The last gear of each wheel drive in a robot cleaner turns the axle. The axle is plain 5.94 mm steel. Rated torque is 0.3 N m, stall 1.0 N m, at 90 rpm, in grease.

Along the axle, the inner bush's face is at 0 and the outer bush's face at 12 mm; the bushes are 10 mm outside, and the gear has to keep the axle in place between them. An acetal pinion drives it: 12 teeth, module 0.8, 20°, shifted out by 0.35 module, at 24 mm centre distance, from 6.3 to 11.8 mm along the axle. On that pinion's shaft there is also a wheel of 16.5 mm tip radius, from 1.3 to 6.3 mm, which must stay clear.

Two per robot, so 200,000 a year.

At 24 mm centre distance a 12-tooth pinion needs 2 × 24 / 0.8 − 12 = 48 teeth, shifted in by 0.35 module to match it. I mould the gear in PA6: tough at stall, and a good partner for acetal.

The teeth fill the last 4.8 mm before the outer bush. Stall puts 1.0 / 0.0192 = 52 N on them. The inward shift and the backlash thin them to a form factor of 0.28 with the load at the tip, where one tooth alone would see 52 / (4.8 × 0.8 × 0.28) = 48 MPa at its root. Moist PA6 yields at about 45 MPa, but with a contact ratio of 1.5 a second tooth shares the load there. At the highest point where one tooth carries it all the factor is 0.40, which gives 52 / (4.8 × 0.8 × 0.40) = 34 MPa: it holds, with little to spare. With sharp roots that factor would be 0.36 and the stress 38 MPa, with a sharper notch on top of it. So the roots have a radius of 0.2 mm; the pinion's tips stop 0.2 mm short of the roots, and clear it.

A plain disc would slide along the axle. So the hub runs on to the inner bush, and the gear locates the axle itself with 0.2 mm of play at each end. The hub is just under 11 mm in diameter, wide enough to bear on the bush. The neighbouring wheel comes within 24 − 16.5 = 7.5 mm of the axle, which leaves it 2 mm clear.

The long hub also gives the press fit its length: a straight land of 5.8 mm, 0.05 mm tight, with drafted mouths from both ends. It doesn't hold a plain axle at stall. Even dry and new, with a modulus of 2800 MPa and a factor of 2.3 for the hub's wall, the PA6 grips with 0.05 / 5.94 × 2800 / 2.3 = 10 MPa. At a friction of 0.2 the land's 108 mm² then pass on 0.2 × 10 × 108 × 2.97 = 640 N mm, or 0.64 N m of the 1.0 N m needed, and damp and creep take more away. So I ask the axle's designer for a straight knurl, 6.2 mm over its crests, from 3.1 to 8.9 mm along the axle, where the land sits; the axle's ends stay plain for the bushes. The land's bore is 5.89 mm, so the crests bite 0.155 mm deep. Stall then shears the PA6 at about 1000 / (108 × 2.97) = 3 MPa. The knurled fit is to be tested at stall.

The part in build123d (millimetres):

```python
"""Output gear. z runs outward along the axle from the inner face of the teeth, which is 7 mm from the inner bush's face."""

from math import acos, cos, degrees, pi, radians, sin, tan
from build123d import *

WALL, DRAFT, RIB_DRAFT, LEAD_IN, LAND, PLAY, GRIP = 2, 1, 0.6, 0.3, 2.9, 0.2, 0.05
SIDES = (1, -1)
CUT = Mode.SUBTRACT
COARSE = 0.8
SHIFT = 0.35
BACKLASH = 0.2
PRESSURE = 20
ROOT_ROUND = 0.2  # as high as the pinion's tips allow
OUTPUT = 48
ARM_DEPTH = 19
OUTPUT_Z = 14
AXLE_D = 5.94
BUSH = (6, 10, 6)
BUSH_Z = 1


def slope(angle):
    return tan(radians(angle))


def polar(r, angle):
    return r * cos(radians(angle)), r * sin(radians(angle))


def prism(shape, z0, z1, draft=DRAFT, mode=Mode.ADD, both=False, plane=Plane.XY):
    faces = [face if face.normal_at().Z > 0 else -face for face in shape.faces()]
    solid = extrude(faces, amount=abs(z1 - z0), taper=draft, mode=Mode.PRIVATE)
    solid = plane * Pos(0, 0, z0) * (solid if z1 > z0 else solid.mirror(Plane.XY))
    add([solid, solid.mirror(Plane.YZ)] if both else solid, mode=mode)


def outline(*corners):
    """A polygon; a third number rounds that corner."""
    if sum(a[0] * b[1] - a[1] * b[0] for a, b in zip(corners, corners[1:] + corners[:1])) < 0:
        corners = corners[::-1]
    with BuildSketch() as sketch:
        Polygon(*(c[:2] for c in corners), align=None)
        for x, y, r in (c for c in corners if len(c) > 2 and c[2]):
            fillet(sketch.vertices().sort_by_distance((x, y, 0))[0], r)
    return sketch.sketch


def turned(profile, at=((0, 0),), span=(0, 360), mode=Mode.ADD):
    """A profile of (radius, z) turned about upright axes."""
    solid = revolve(Plane.XZ * outline(*profile), Axis.Z, span[1] - span[0], mode=Mode.PRIVATE)
    with Locations(*at):
        add(solid.rotate(Axis.Z, span[0]), mode=mode)


def posts(points, d, z0, z1, draft=RIB_DRAFT, mode=Mode.ADD):
    turned([(0, z0), (d / 2, z0), (d / 2 - abs(z1 - z0) * slope(draft), z1), (0, z1)], points, mode=mode)


def seats(points, d, z0, z1, through=False):
    """Fitting bores: a straight land, reached by a drafted mouth. A through bore has a mouth at each end and two lands."""
    for mouth, end in ((z0, (z0 + z1) / 2), (z1, (z0 + z1) / 2)) if through else ((z0, z1),):
        way = 1 if end > mouth else -1
        start = end - way * LAND
        r = d / 2 + (abs(start - mouth) - LEAD_IN) * slope(RIB_DRAFT)
        turned([(0, mouth), (r + LEAD_IN, mouth), (r, mouth + way * LEAD_IN), (d / 2, start), (d / 2, end), (0, end)], points, mode=CUT)


def teeth(module, count, pinion):
    """An involute gear. A pinion is shifted out and has a tooth toward +x; a wheel is shifted in and has a gap toward -x."""
    shift = SHIFT if pinion else -SHIFT
    base, root, tip = count / 2 * cos(radians(PRESSURE)), count / 2 - 1.25 + shift, count / 2 + 1 + shift
    involute = lambda a: tan(a) - a
    thick = pi / 2 + 2 * shift * slope(PRESSURE) - BACKLASH / 2
    half = lambda r: degrees(thick / count + involute(radians(PRESSURE)) - involute(acos(min(base / r, 1))))
    foot, pitch = base if base > root + 0.3 else root, 360 / count
    edges = []
    for k in range(count):
        middle = k * pitch + (0 if pinion else 180 + pitch / 2)
        point = lambda r, s, turn=0: polar(module * r, middle + turn + s * half(r))
        for s in SIDES:
            edges.append(Edge.make_three_point_arc(point(foot, s), point((foot + tip) / 2, s), point(tip, s)))
            if foot > root:
                edges.append(Edge.make_line(point(root, s), point(foot, s)))
        edges += [Edge.make_line(point(tip, -1), point(tip, 1)), Edge.make_line(point(root, 1), point(root, -1, pitch))]
    return Face(Wire(edges))


def spur_wheel(module, count, width, hub_d):
    """Toothed rim, web and hub; the web lies at the top."""
    rim = module * (count / 2 - 1.25 - SHIFT) - 1.6
    prism(teeth(module, count, False), 0, width, 0)
    turned([(hub_d / 2 - 0.1, 0), (rim + 0.1, 0), (rim, width - WALL), (hub_d / 2, width - WALL)], mode=CUT)


OUTPUT_FACE, OUTPUT_HUB = ARM_DEPTH - PLAY - OUTPUT_Z, BUSH_Z + BUSH[2] + PLAY - OUTPUT_Z

with BuildPart() as part:
    spur_wheel(COARSE, OUTPUT, OUTPUT_FACE, AXLE_D + 5)
    # The teeth's upright edges inside the pitch circle are their roots
    fillet([edge for edge in part.edges().filter_by(Axis.Z) if Vector((edge @ 0.5).X, (edge @ 0.5).Y).length < COARSE * OUTPUT / 2], ROOT_ROUND)
    posts([(0, 0)], AXLE_D + 4.8, 0, OUTPUT_HUB)
    # The axle's straight knurl, 6.2 over its crests, bites into the land
    seats([(0, 0)], AXLE_D - GRIP, OUTPUT_HUB, OUTPUT_FACE, through=True)

result = part.part
```
